The front end cover of a small stepper motor bolts it to a machine and holds the front bearing. Datum: mounting face z = 0, +z out along the shaft axis; sizes in mm.

- Machine: pilot 38.1 ±0.05, 1.6 high; four M5 screws on a 47.14 square, with cap heads (8.5 across) or nuts behind the face; 57 square at most
- Stator: front face at z = -10.5, honed bore 35; the rotor inside it starts at z = -12; coil ends stand 4.4 forward, from radius 18.4 out to an octagon 50 across flats
- Bearing 22 x 7: front face at z = -0.5, outer ring slides, centred on the stator bore within 0.025; only the outer ring may be touched
- An 8 mm shaft passes through
- Four M3 screws at (15.5, 25.1) and each quarter turn, heads 5.5 x 2, below the mounting face
- Bearing load: 117 N across, 30 N forward from the spring washer behind the rear bearing
- 50,000 a year

At 50,000 a year this hollow shape is die-cast in A380 and turned where it fits something. A 35 mm spigot, 1 mm high, enters the stator bore. It is cut in one chucking with the stack face and the 22.007 mm bearing seat, which is how the 0.025 mm is held.

The bearing stops on a shoulder at z = -0.5. An 18.5 mm relief keeps that shoulder off the shield, and the shaft hole is 11 mm.

The flange is 4.2 mm thick. Behind it the body's corners are cut back to 18.9 mm from the axis, leaving 4.67 mm round each M5 hole for a head of 4.25 mm radius. The M3 heads sit in pockets 2.5 mm deep, so they end 0.5 mm under the face.

The room for the coil ends is 6.3 mm deep, with 3° of draft. Six curved pockets thin the hub, so that it cools more evenly with the walls.

CAD program (FreeCAD, mm):

```python
"""Front bell."""

import FreeCAD as App
import Part
from FreeCAD import Vector
import math

FRAME = 56.4
BELL = 10.5  # length of each end bell
NOTCH = 18.9  # axis to the walls of the corner notches, which take an M5 cap head (ISO 4762) or nut (ISO 4032)
NOTCH_R = 4.6
LOBE_R = 2.5
TIE_AT = (15.5, 25.1)  # one of four tie screws, which stand as a pinwheel
TIE_HOLE = 3.4
MOUNT_PITCH = 47.14
MOUNT_HOLE = 5.1
PILOT_D = 38.1
PILOT_H = 1.6
GROOVE_AT, GROOVE_R, GROOVE_DEPTH = 19.6, 0.5, 0.25
FLANGE = 4.2
FLANGE_R = 4
FLANGE_CHAMFER = 0.5
POCKET_W = 6.8
POCKET_DEPTH = 2.5  # the screw heads lie 0.5 under the mounting face
SHAFT_HOLE = 11
DRAFT_OUT = 1  # slight, so that the bells stay in line with the stack
DRAFT_IN = 3
STOCK = 0.4  # on faces that are turned
CAST_R = 0.8
LEAD_IN = 0.3
NOSE_R = 0.2  # root of turned shoulders
HOLLOW = 25.7  # axis to the flats of the octagonal room for the coil ends
HOLLOW_R = 4
SPIGOT_H = 1  # centres each bell in the stator bore, size on size
SPIGOT_RUNOUT = 0.3  # the spigot is turned so far past the stack face
HUB_POCKETS = 6
HUB_POCKET_AT = 14.3
HUB_POCKET_W = 2.6
HUB_POCKET_ARC = 40
HUB_POCKET_DEPTH = 7.5
CORED_MOUNT_HOLE = 4.6
CORED_TIE_HOLE = 3
SEAT_PLAY = 0.007  # the middle of H6: the outer rings slide
RELIEF_D = 18.5  # keeps the front shoulder off the shield and the inner ring
RELIEF_DEPTH = 0.5
BORE = 35
POLES = 8
END_GAP = 0.5  # rotor to front spigot
CAST_HUB = BORE + 2 * LEAD_IN  # before the spigot is turned
POLE_ANGLE = 360 / POLES
ROTOR_FRONT = -BELL - SPIGOT_H - END_GAP
BEARING_D = 22
BEARING_W = 7
FRONT_SPACER = 4.5
FRONT_SEAT = ROTOR_FRONT + FRONT_SPACER + BEARING_W  # the shoulder that locates the rotor


def slope(angle):
    return math.tan(math.radians(angle))


def polar(radius, angle):
    return Vector(radius * math.cos(math.radians(angle)), radius * math.sin(math.radians(angle)), 0)


def rounded_path(corners):
    """A closed wire of lines and arcs through corners (x, y, radius)."""
    points = [Vector(x, y, 0) for x, y, _ in corners]
    bends = []
    for i, corner in enumerate(points):
        radius = corners[i][2]
        if not radius:
            bends.append((corner, corner, corner))
            continue
        back = (points[i - 1] - corner).normalize()
        on = (points[(i + 1) % len(points)] - corner).normalize()
        half = back.getAngle(on) / 2
        reach = radius / math.tan(half)
        middle = corner + (back + on).normalize() * (radius / math.sin(half) - radius)
        bends.append((corner + back * reach, middle, corner + on * reach))
    edges = []
    for (_, _, here), (start, middle, end), (_, _, radius) in zip(bends[-1:] + bends, bends, corners):
        edges.append(Part.makeLine(here, start))
        if radius:
            edges.append(Part.Arc(start, middle, end).toShape())
    return Part.Wire(edges)


def body_outline(inset=0):
    """The square with notched corners that the stack and both bells share."""
    across, lobes = FRAME / 2 - inset, NOTCH - inset
    notch_r, lobe_r = NOTCH_R + inset, LOBE_R - inset
    return rounded_path([(across, -lobes, lobe_r), (across, lobes, lobe_r), (lobes, lobes, notch_r),
                         (lobes, across, lobe_r), (-lobes, across, lobe_r), (-lobes, lobes, notch_r),
                         (-across, lobes, lobe_r), (-across, -lobes, lobe_r), (-lobes, -lobes, notch_r),
                         (-lobes, -across, lobe_r), (lobes, -across, lobe_r), (lobes, -lobes, notch_r)])


def flange_outline(inset=0):
    side, radius = FRAME / 2 - inset, FLANGE_R - inset
    return rounded_path([(side, -side, radius), (side, side, radius), (-side, side, radius), (-side, -side, radius)])


def octagon(flats, radius):
    corners = [polar(flats / math.cos(math.pi / POLES), (i + 0.5) * POLE_ANGLE) for i in range(POLES)]
    return rounded_path([(corner.x, corner.y, radius) for corner in corners])


def hub_pocket_outline(inset=0):
    """A slot along an arc about the axis."""
    half, end = HUB_POCKET_W / 2 - inset, HUB_POCKET_ARC / 2
    outer, inner = HUB_POCKET_AT + half, HUB_POCKET_AT - half
    return Part.Wire([
        Part.Arc(polar(outer, -end), polar(outer, 0), polar(outer, end)).toShape(),
        Part.Arc(polar(outer, end), polar(HUB_POCKET_AT, end) + polar(half, end + 90), polar(inner, end)).toShape(),
        Part.Arc(polar(inner, end), polar(inner, 0), polar(inner, -end)).toShape(),
        Part.Arc(polar(inner, -end), polar(HUB_POCKET_AT, -end) + polar(half, -end - 90), polar(outer, -end)).toShape(),
    ])


def head_pocket_outline(inset=0):
    """A slot from a tie screw out past the edge."""
    x, y = TIE_AT
    far, radius = y + POCKET_W, POCKET_W / 2 - inset
    return Part.Wire([
        Part.Arc(Vector(x - radius, y, 0), Vector(x, y - radius, 0), Vector(x + radius, y, 0)).toShape(),
        Part.makeLine(Vector(x + radius, y, 0), Vector(x + radius, far, 0)),
        Part.Arc(Vector(x + radius, far, 0), Vector(x, far + radius, 0), Vector(x - radius, far, 0)).toShape(),
        Part.makeLine(Vector(x - radius, far, 0), Vector(x - radius, y, 0)),
    ])


def drafted(outline, start, end, angle):
    """An outline raised from z = start to end, its sides leaning in by the angle on the way."""
    inset = abs(end - start) * slope(angle)
    return Part.makeLoft([outline(0).translated(Vector(0, 0, start)),
                          outline(inset).translated(Vector(0, 0, end))], True, True)


def edges_at(shape, z):
    return [e for e in shape.Edges if abs(e.CenterOfMass.z - z) < 0.01]


def spread(shape, count=4):
    """Copies of a shape, evenly turned about z."""
    return [shape.rotated(Vector(0, 0, 0), Vector(0, 0, 1), i * 360 / count) for i in range(count)]


def turned(points):
    """The ring that a half section (radius, z, corner radius) sweeps about z."""
    section = rounded_path(points).rotated(Vector(0, 0, 0), Vector(1, 0, 0), 90)
    ring = Part.Face(section).revolve(Vector(0, 0, 0), Vector(0, 0, 1), 360)
    if ring.Volume < 0:
        ring.reverse()
    return ring


def bell_hollows(depth):
    """What the die cores out of both bells, from the stack face along +z: the room for the coil ends, and the hub's pockets."""
    top = -SPIGOT_H - STOCK
    room = drafted(lambda inset: octagon(HOLLOW - inset, HOLLOW_R - inset), -STOCK, depth, DRAFT_IN)
    room = room.cut(Part.makeCone(CAST_HUB / 2, CAST_HUB / 2 + (BELL - top) * slope(DRAFT_IN), BELL - top, Vector(0, 0, top)))
    room = room.makeFillet(CAST_R, edges_at(room, depth))
    pocket = drafted(hub_pocket_outline, top, top + HUB_POCKET_DEPTH, DRAFT_IN)
    pocket = pocket.makeFillet(CAST_R, edges_at(pocket, top + HUB_POCKET_DEPTH))
    return room, spread(pocket, HUB_POCKETS)


def hub_end():
    """The end of the cast hub that stands above the wall."""
    return Part.makeCone(CAST_HUB / 2, CAST_HUB / 2 + SPIGOT_H * slope(DRAFT_IN), SPIGOT_H, Vector(0, 0, -SPIGOT_H - STOCK))


def cored_seat(depth):
    """The cored bearing seat, down to its cast floor."""
    top = -SPIGOT_H - STOCK
    mouth = BEARING_D / 2 - LEAD_IN
    return [(0, top, 0), (mouth, top, 0), (mouth - (depth - top) * slope(DRAFT_IN), depth, CAST_R)]


def register_cut(seat):
    """What the lathe takes off the inside in one chucking: stack face, spigot and bearing seat."""
    spigot, bore, top = BORE / 2, (BEARING_D + SEAT_PLAY) / 2, -SPIGOT_H
    clear = (HOLLOW + BORE / 2) / 2
    return turned([(0, top - 1, 0), (FRAME, top - 1, 0), (FRAME, 0, 0), (clear, 0, 0), (clear, SPIGOT_RUNOUT, 0),
                   (spigot, SPIGOT_RUNOUT, NOSE_R), (spigot, top + LEAD_IN, 0), (spigot - LEAD_IN, top, 0),
                   (bore + LEAD_IN, top, 0), (bore, top + LEAD_IN, 0), (bore, seat, NOSE_R), (0, seat, 0)])


FRONT_INSIDE = Vector(0, 0, -BELL)  # the front bell's stack face


def front_casting():
    """The front bell as it leaves the die, which parts behind the flange."""
    room, pockets = bell_hollows(BELL - FLANGE)
    seat = BELL + FRONT_SEAT
    flange = drafted(flange_outline, -FLANGE, STOCK, DRAFT_OUT)
    flange = flange.makeChamfer(FLANGE_CHAMFER + STOCK, edges_at(flange, STOCK))
    body = drafted(body_outline, -FLANGE, -BELL - STOCK, DRAFT_OUT)
    boss_r, boss_h = PILOT_D / 2 + STOCK, PILOT_H - STOCK
    boss = Part.makeCone(boss_r, boss_r - boss_h * slope(DRAFT_IN), boss_h, Vector(0, 0, STOCK))
    casting = flange.fuse(body).fuse(boss).removeSplitter()
    casting = casting.cut(room.translated(FRONT_INSIDE))
    casting = casting.fuse(hub_end().translated(FRONT_INSIDE)).removeSplitter()
    casting = casting.cut([pocket.translated(FRONT_INSIDE) for pocket in pockets])
    # bearing seat, relief and shaft hole
    hole = SHAFT_HOLE / 2 - STOCK
    core = turned([*cored_seat(seat - STOCK), (RELIEF_D / 2 - STOCK, seat - STOCK, 0), (RELIEF_D / 2 - 2 * STOCK, seat, 0),
                   (hole, seat, 0), (hole - (BELL + PILOT_H - seat) * slope(DRAFT_IN), BELL + PILOT_H, 0), (0, BELL + PILOT_H, 0)])
    casting = casting.cut(core.translated(FRONT_INSIDE))
    # pockets for the screw heads, open to the edge
    casting = casting.cut(spread(drafted(head_pocket_outline, STOCK, -POCKET_DEPTH, DRAFT_IN)))
    # cored holes
    depth = FLANGE + STOCK
    mount_core = Part.makeCone(CORED_MOUNT_HOLE / 2, CORED_MOUNT_HOLE / 2 - depth * slope(DRAFT_IN), depth,
                               Vector(MOUNT_PITCH / 2, MOUNT_PITCH / 2, STOCK), Vector(0, 0, -1))
    casting = casting.cut(spread(mount_core))
    depth = BELL - POCKET_DEPTH + STOCK
    tie_core = Part.makeCone(CORED_TIE_HOLE / 2, CORED_TIE_HOLE / 2 - depth * slope(DRAFT_IN), depth,
                             Vector(*TIE_AT, -BELL - STOCK))
    return casting.cut(spread(tie_core))


pilot = PILOT_D / 2
bell = front_casting()
bell = bell.cut(register_cut(BELL + FRONT_SEAT).translated(FRONT_INSIDE))
bell = bell.cut(turned([(0, FRONT_SEAT, 0), (RELIEF_D / 2, FRONT_SEAT, 0), (RELIEF_D / 2, FRONT_SEAT + RELIEF_DEPTH, NOSE_R),
                        (SHAFT_HOLE / 2, FRONT_SEAT + RELIEF_DEPTH, 0), (SHAFT_HOLE / 2, PILOT_H, 0), (0, PILOT_H, 0)]))
# mounting face and pilot
bell = bell.cut(turned([(FRAME, 0, 0), (FRAME, PILOT_H, 0), (pilot - LEAD_IN, PILOT_H, 0), (pilot, PILOT_H - LEAD_IN, 0), (pilot, 0, NOSE_R)]))
bell = bell.cut(Part.makeTorus(GROOVE_AT, GROOVE_R, Vector(0, 0, GROOVE_R - GROOVE_DEPTH)))
bottom, length = -BELL - SPIGOT_H, BELL + SPIGOT_H + PILOT_H
bell = bell.cut(spread(Part.makeCylinder(MOUNT_HOLE / 2, length, Vector(MOUNT_PITCH / 2, MOUNT_PITCH / 2, bottom))))
bell = bell.cut(spread(Part.makeCylinder(TIE_HOLE / 2, length, Vector(*TIE_AT, bottom))))

result = bell.removeSplitter()
Part.show(result)
```
